- The upper of two parallel links that raise a load arm; it swings 40° above and below level.
- Datum: the fork pivot, with x along the link.
- Round bearing bosses cross it at x = 0 and 1,100 mm (84 mm diameter) and at x = 295 mm (43.8 mm). All are over 105 mm long and are fixed into it.
- Two tail plates, 60 mm apart, lie against its sides from the fork pivot to x = 250 mm.
- A hose conduit runs along the top, in clips at x = 250 and 900 mm, each with one M4 screw 18.5 mm off centre.
- Loads: 2.4 kN down at the far end, supported at x = 295 mm; 26 kN along the link; 1.7 kN m of twist.
- The lower link, with its bosses, comes within 80 mm of this one's axis.
- 60 a year, for a painted machine in a workshop.

Twist rules out flat bars, so this is a closed section: S355 box tube, 60 mm wide to fit between the tail plates, 80 mm high, with a 6 mm wall. Twist gives 1.7 kN m / (2 × 54 × 74 × 6) = 35 MPa. At the 44 mm boss hole, bending gives 2.4 kN × 805 mm / 28,200 mm³ = 69 MPa and the load along the link 26 kN / 946 mm² = 27 MPa, before counting the boss that fills it.

The tube is sawn to 1,068 mm, so it starts 16 mm from each end pivot. An 84 mm hole saw centred on the pivot then cuts a saddle in each end. The big boss sits in that saddle and is welded round it, which a square-cut end wouldn't allow.

The 6 mm wall also takes the welds, and the two M4 threads for the conduit clips. The bosses are bored after welding, so the holes in the tube can stay rough.

The part in CadQuery (millimetres):

```python
"""Upper link."""

import cadquery as cq

LINK_L = 1100
FRONT_LEVER = 295
LINK_W = 60
UPPER_H = 80
LINK_WALL = 6
LINK_R = 9
BOSS_D = 44
END_BOSS_D = 84
LINK_CLIPS = (250, 900)
CLIP_X = 18.5


def box_tube(x, length, w, h, wall, r):
    section = cq.Workplane("YZ", origin=(x, 0, 0))
    outer = section.rect(w, h).extrude(length).edges("|X").fillet(r)
    inner = (
        section.rect(w - 2 * wall, h - 2 * wall)
        .extrude(length)
        .edges("|X")
        .fillet(r - wall)
    )
    return outer.cut(inner)


link = box_tube(16, LINK_L - 2 * 16, LINK_W, UPPER_H, LINK_WALL, LINK_R)

# the holes that run across the link
side = cq.Workplane("XZ")
link = link.cut(
    side.center(FRONT_LEVER, 0).circle(BOSS_D / 2).extrude(LINK_W, both=True)
)
link = link.cut(
    side.pushPoints([(0, 0), (LINK_L, 0)])
    .circle(END_BOSS_D / 2)
    .extrude(LINK_W, both=True)
)

link = link.cut(
    cq.Workplane("XY", origin=(0, 0, UPPER_H / 2))
    .pushPoints([(x, CLIP_X) for x in LINK_CLIPS])
    .circle(4 / 2)
    .extrude(-2 * LINK_WALL)
)

result = link
```
